- One of the two uprights in the end wall of a low rabbit run on grass; 10,000 a year.
- Heights are from the ground. The wall is 493 mm high, and a lid rests on its top.
- Two cross rails, 30 mm wide and 18 mm thick, meet its inner edge at 0 to 30 and 463 to 493 mm. Their tenons are 8 mm thick, 25 mm wide from the wall's outer edge, and 9.5 mm long.
- The run's front or rear frame, 18 mm thick, lies against its outer edge. The buyer drives 3.5 x 35 mm screws through that frame at 80 and 413 mm.
- A wire panel laps 14 mm onto its inner face. Its 16 mm staples go 14 mm into the wood.
- Load: 100 N from a hand leaning on the top.
- Rain, sun and damp ground.

The buyer's screws settle the width. Beyond the 18 mm frame they reach 17 mm into this stile's edge, so 30 mm of spruce keeps their points well inside. The thickness is 18 mm, flush with the rails, and leaves 4 mm beyond the staples' points. A 100 N load over 540 mm² is only 0.2 MPa.

The inner edge has a mortise at each end, 8.2 mm wide and 10 mm deep. It runs out at the stile's end, so the cutter enters from there, and its round end stops 28.6 mm in, hidden under the 30 mm rail.

A countersunk hole crosses the width at the middle of each rail. A 45 mm screw there reaches 15 mm past the stile's inner edge and pulls the glued joint tight. Pilots of 2.5 mm at 80 and 413 mm guide the buyer's screws and keep the edge from splitting.

CAD program (CadQuery, mm):

```python
"""End stile, lying along x: its foot is at x = 0 and its outer edge at y = 0."""

import cadquery as cq

BAR_W, BAR_T = 30, 18
TENON_T, FIT = 8, 0.2  # glued stub tenons, and the mortises' play over their thickness
SLOT_W = TENON_T + FIT
SET_IN = 5  # edge shoulder of a tenon, which covers the mortise's round end
DEEP = 10
RUN_H = 493
END_PLAY = 0.5
SCREWS = {"Frame screw": (3.5, 45), "Panel screw": (3.5, 35), "Long screw": (3.5, 50),
          "Roof screw": (3.5, 25), "Trim screw": (3, 30), "Hinge screw": (3, 16), "Bolt screw": (2.5, 12)}
CLEARANCE_DRILL, PILOT_DRILL = {3.5: 3.8, 3: 3.3}, {3.5: 2.5, 3: 2.1, 2.5: 1.8}
END_SCREWS = (80, RUN_H - 80)


def on_edge(bar, places):
    return bar.faces("<Y").workplane(origin=(0, 0, 0)).pushPoints([(x, 0) for x in places])


def countersink(bar, places, screw, through=BAR_T):
    d = SCREWS[screw][0]
    return on_edge(bar, places).cskHole(CLEARANCE_DRILL[d], 2 * d, 90, depth=through)


def pilot(bar, places, screw, through=BAR_T):
    d, length = SCREWS[screw]
    return on_edge(bar, places).hole(PILOT_DRILL[d], length - through + END_PLAY)


def slots(bar, y, spans, deep=DEEP):
    """Round-ended mortises or grooves in the edge at y."""
    for start, end in spans:
        slot = (
            cq.Workplane("XZ", origin=((start + end) / 2, y, 0))
            .slot2D(end - start + SLOT_W, SLOT_W)
            .extrude(deep, both=True)
        )
        bar = bar.cut(slot)
    return bar


def mortises(bar, length, spans, deep=DEEP):
    """They end under the shoulders of the rails in these spans, and run out at the bar's ends."""
    short = SET_IN + END_PLAY
    return slots(bar, BAR_W, [(start + short if start else 0, end - short if end < length else end)
                              for start, end in spans], deep)


def middles(spans):
    return [(start + end) / 2 for start, end in spans]


def end_rails(height):
    return [(0, BAR_W), (height - BAR_W, height)]


def stile(length, rails, deep=DEEP):
    """A mortise and a screw hole for each rail."""
    bar = cq.Workplane("XY").box(length, BAR_W, BAR_T, centered=(False, False, True))
    bar = mortises(bar, length, rails, deep)
    return countersink(bar, middles(rails), "Frame screw", BAR_W)


RUN_RAILS = end_rails(RUN_H)

bar = stile(RUN_H, RUN_RAILS)
bar = pilot(bar, END_SCREWS, "Panel screw")

result = bar
```
